Assembled circuit boards, 1.6 mm thick, slide along two antistatic belt rails and are then pushed off-centre into magazine slots that leave only 0.5 mm on each side. This part guides one edge of the board. The datum is the nominal board edge at the middle of the rail, on the belt's surface. The rail's top lies 0.3 mm up, from 4 to 20 mm outside the edge, and is 586 mm long; at the exit an end block continues it by 30 mm. M3 threads sit 12 mm outside the edge, at x = 0, ±135 and ±270. The belt runs partly under the edge. Boards arrive slightly out of line at 200 mm/s, and their edges are cut glass fibre. Left and right together, 120 are used a year.

Guiding a board into a slot with 0.5 mm to spare asks for a closer fit before it. The strip's edge stands 0.15 mm from the board, so the board arrives with less play than the slot allows.

Acetal slides well and is softer than the board. Ordinary acetal, though, charges as boards rub along it, which can harm their components, so the sheet is of a static-dissipative grade. The charge drains through the steel screws into the rail; the rail's designer is asked to earth it and to keep its five M3 threads free of anodising, which insulates. The strip is milled from 4 mm sheet, and its upper face stands well above a 1.6 mm board. It reaches inward over the rail and hangs 0.3 mm above the belt, so it does not rub.

At the entry the edge opens by almost 3 mm over 20 mm to catch boards that come in out of line. At the exit it stays straight to the end of the end block, 616 mm in all, because the board is being pushed off-centre there and would turn if it were let go early.

Five plain 4 mm holes for M3 screws let the strip be set by half a millimetre. Without countersinks it can be turned over, so one part serves both rails.

The model, in build123d:

```python
"""Guide strip, of static-dissipative acetal. Boards run toward +x with their nominal edge at y = 0; z = 0 is the middle of the strip's thickness, 2.3 mm above the belt."""

from build123d import *

Z = Vector(0, 0, 1)
CUT, LOW = Mode.SUBTRACT, (Align.CENTER, Align.CENTER, Align.MIN)


def grid(xs, ys, zs):
    """A hole pattern: every x with every y and every z."""
    xs, ys, zs = [v if isinstance(v, (tuple, list)) else [v] for v in (xs, ys, zs)]
    return [Vector(x, y, z) for x in xs for y in ys for z in zs]


RAIL_L = 586
RAIL_OUT = -20
RAIL_IN = -4
END_BLOCK_L = 30
STRIP_T = 4
BOARD_PLAY = 0.15  # between a board and each guide strip
STRIP_SCREW_X = (-270, -135, 0, 135, 270)
RAIL_MID = (RAIL_OUT + RAIL_IN) / 2


def bosses(d, points, way, length, mode=Mode.ADD):
    with Locations(*[Plane(p, z_dir=way) for p in points]):
        Cylinder(d / 2, length, align=LOW, mode=mode)


def drilled(d, points, way, depth):
    bosses(d, points, way, depth, CUT)


def prism(plane, corners, amount, mode=Mode.ADD):
    """Extrudes an outline along the plane's normal; a third number rounds that corner."""
    with BuildSketch(plane) as outline:
        with BuildLine():
            Polyline(*[c[:2] for c in corners], close=True)
        make_face()
        for x, y, radius in [c for c in corners if len(c) == 3]:
            fillet(outline.vertices().sort_by_distance((x, y, 0))[0], radius)
    extrude(outline.sketch, amount, dir=plane.z_dir, mode=mode)


def at_z(z):
    return Plane.XY.offset(z)


entry, end = -RAIL_L / 2, RAIL_L / 2 + END_BLOCK_L
with BuildPart() as strip:
    prism(at_z(-STRIP_T / 2), [(entry, RAIL_OUT), (end, RAIL_OUT), (end, -BOARD_PLAY), (entry + 20, -BOARD_PLAY), (entry, -3)], STRIP_T)
    drilled(4, grid(STRIP_SCREW_X, RAIL_MID, -STRIP_T / 2), Z, STRIP_T)

result = strip.part
```
